To tighten a drive chain, this part carries an idler sprocket and is pulled back along the frame by an M16 stud on the sprocket's centre line, with about 10 kN. The idler turns on a 20 mm pin, 100 mm long, that slides in by hand and must then be kept from drifting; its hub is 54 mm wide, the chain's back runs at 45 mm radius round the pin, and at the slackest setting the chain leaves toward the stud, its back 77 mm behind the pin's axis at 10 mm below it and 88 mm behind at 20 mm below. Two frame walls 76 mm apart guide the part, outdoors; 200 a year.

This is a fork: two cheeks for the pin and a back for the stud. I mill it from C45, 75 mm wide to slide between the walls with 0.5 mm at each side, 40 mm high and 118 mm long.

The throat is 55 mm wide, 1 mm more than the hub, which leaves 10 mm cheeks. It runs 80 mm behind the pin. That clears the chain at 10 mm below the axis, but at the bottom edge the chain is already 88 mm back. A 10 × 10 mm chamfer there moves the edge to 90 mm.

The back is 18 mm thick, all of it thread for the stud. Taken as a beam of 65 mm span it sees 163 N m, about 160 MPa with the stud hole and chamfer removed, roughly half of C45's yield.

The pin's bore is 20.04 mm, for a sliding fit. One set screw from above holds the pin, and another locks the stud.

The part in build123d (millimetres):

```python
"""Yoke."""

import math
from build123d import *

PX = (1, 0, 0)
PY = (0, 1, 0)
PZ = (0, 0, 1)
SLIP = 0.04
LEAD_IN = 0.5
DRILL_POINT = math.tan(math.radians(20)) / 2  # of a 140 degree drill, per mm of diameter
PIN_D = 20
BUSH_L = 54
YOKE_W, YOKE_GAP, YOKE_H, YOKE_THROAT, YOKE_BACK = 75, BUSH_L + 1, 40, 80, 18
YOKE_RAMP = 10  # the throat, chamfered below, clears the chain where it leaves toward the stud
PIN_SCREW_X = (YOKE_W + YOKE_GAP) / 4  # a set screw in one cheek keeps the idler's pin, which slides in by hand


def seat(origin, z_dir=PZ, x_dir=None):
    """A place: z along z_dir; x along x_dir, or else along X, or along Y where z_dir is along X."""
    return Location(Plane(origin, x_dir or (PY if z_dir[0] else PX), z_dir))


def sunk(*corners):
    """Cuts a hole of these (diameter, depth) corners down from each current location."""
    points = [(0, 0), *((d / 2, -depth) for d, depth in corners)]
    points += [(0, points[-1][1])] if points[-1][0] else []
    add(Solid.revolve(Plane.XZ * Face(Wire.make_polygon(points)), 360, Axis.Z), mode=Mode.SUBTRACT)


def bored(d, depth, point=False):
    """A seat with a lead-in."""
    sunk((d + 2 * LEAD_IN, 0), (d, LEAD_IN), (d, depth), (0, depth + d * DRILL_POINT * point))


def through(d, depth):
    sunk((d, 0), (d, depth))


def yoke_throat():
    with BuildSketch() as throat:
        with Locations((0, YOKE_THROAT)):
            RectangleRounded(YOKE_GAP, YOKE_THROAT + YOKE_H / 2 + 8, 7, align=(Align.CENTER, Align.MAX))
    return throat.sketch


with BuildPart() as yoke:
    with BuildSketch(Plane.XY.offset(-YOKE_H / 2)):
        with Locations((0, -YOKE_H / 2)):
            Rectangle(YOKE_W, YOKE_H / 2 + YOKE_THROAT + YOKE_BACK, align=(Align.CENTER, Align.MIN))
        add(yoke_throat(), mode=Mode.SUBTRACT)
    extrude(amount=YOKE_H)
    with BuildSketch(Plane.YZ):
        with Locations((YOKE_THROAT + YOKE_RAMP, -YOKE_H / 2)):
            Polygon((0, 0), (-YOKE_H / 2, YOKE_H / 2), (-YOKE_H / 2, 0), align=None)
    extrude(amount=YOKE_GAP / 2, both=True, mode=Mode.SUBTRACT)
    with Locations(seat((YOKE_W / 2, 0, 0), PX)):
        bored(PIN_D + SLIP, YOKE_W)
    with Locations((PIN_SCREW_X, 0, YOKE_H / 2)):
        through(5, YOKE_H / 2)
    with Locations(seat((0, YOKE_THROAT + YOKE_BACK, 0), PY)):
        through(16, YOKE_BACK)
    with Locations((0, YOKE_THROAT + YOKE_BACK / 2, YOKE_H / 2)):
        through(6, YOKE_H / 2)  # a set screw locks the stud

result = yoke.part
```
